Resistors in an upright steel duct heat air to about 120 °C. Load cables run beside the duct, and a switch room lies behind it. They need a second skin between them and the duct's walls. Sizes are from the duct's middle and the front of its flanges.

- **Duct:** 800 mm wide outside, back at 662 mm, 1,020 mm high from deck to roof. Its front flanges are 2 mm thick and reach 428 mm to each side.
- **Room:** 428 mm to each side; the switch room's wall is at 720 mm. In the top 50 mm, under the roof, a beam reaches forward from it to 680 mm.
- **Thermostat:** a 6 mm stem enters through the back, 957 mm above the deck and 225 mm off the middle, to the left on half of the ducts and to the right on the others.
- **Load:** none but its own weight.
- **Quantity:** 160 a year.

Air is the insulation here; the sheet only has to enclose it. One U-shaped sheet runs round both sides and the back of the duct, at full height. It leaves 24.5 mm of air at the sides and 14.5 mm at the back. Its front edges meet the backs of the duct's flanges, which close the gap there. Behind it, 42.5 mm remain to the switch room's wall, but only 2.5 mm to the beam under the roof.

As it carries nothing, 1 mm DC01 is enough. It is laser cut and folded twice, painted, and only then welded in place, for after that its inner face and its back are out of reach. The places of the welds stay bare, and are touched up from outside. The paint is heat-resistant aluminium paint: ordinary paint is not meant for a skin round a hot duct, and a bright surface radiates less toward the cables.

The back has two 8 mm holes for the 6 mm thermostat stem, one at each side of the middle. Each duct uses only one of them, but the same shield then fits every duct.

The model, in OpenSCAD:

```openscad
// Heat shield. Y points up, from the middle of its height, 510 above the deck; Z points forward, from the front of the duct's flanges.

$fn = 96;

WIDTH = 2100;
SHEET = 2;
FITTING_Y = 130;
BAY_Y = WIDTH / 2 - FITTING_Y;
END_TUBE = 60;
EAVES = 2060;
END_BAY_W = BAY_Y - END_TUBE / 2;
CHAMBER_Y = BAY_Y - END_BAY_W / 2;
DECK_Z = 1040;
DUCT_L = 660;
DUCT_W = 796;
SHIELD_T = 1;
SHIELD_GAP = 25;
SHIELD_BACK = 15;
DUCT_H = EAVES - DECK_Z;
DUCT_Z = (DECK_Z + EAVES) / 2;
STAT_Y = 700;
STAT_Z = 1997;
STAT_STEM = 6;
eps = 0.01;

function pair(x, y) = [[-x, y], [x, y]];

module drill(d, z0, z1, at = [[0, 0]]) {
    for (p = at)
        translate([p[0], p[1], z0])
            cylinder(d = d, h = z1 - z0);
}

// A rectangle from low to high, u to each side, with its two low corners rounded.
module trough(u, low, high, r) {
    hull() {
        for (x = [r - u, u - r])
            translate([x, low + r])
                circle(r);
        translate([-u, high - r])
            square([2 * u, r]);
    }
}

// A sheet t thick, folded into a U along its middle line; the inside radius is t.
module fold(u, back, front, t, length) {
    rotate([90, 0, 0])
        linear_extrude(height = length, center = true)
            difference() {
                trough(u + t / 2, back - t / 2, front, 2 * t);
                trough(u - t / 2, back + t / 2, front + eps, t);
            }
}

u = DUCT_W / 2 + SHEET + SHIELD_GAP;
back = -DUCT_L - SHEET - SHIELD_BACK;

difference() {
    fold(u, back, -SHEET, SHIELD_T, DUCT_H);
    drill(STAT_STEM + 2, -2 * DUCT_L, 0, pair(STAT_Y - CHAMBER_Y, STAT_Z - DUCT_Z));
}
```
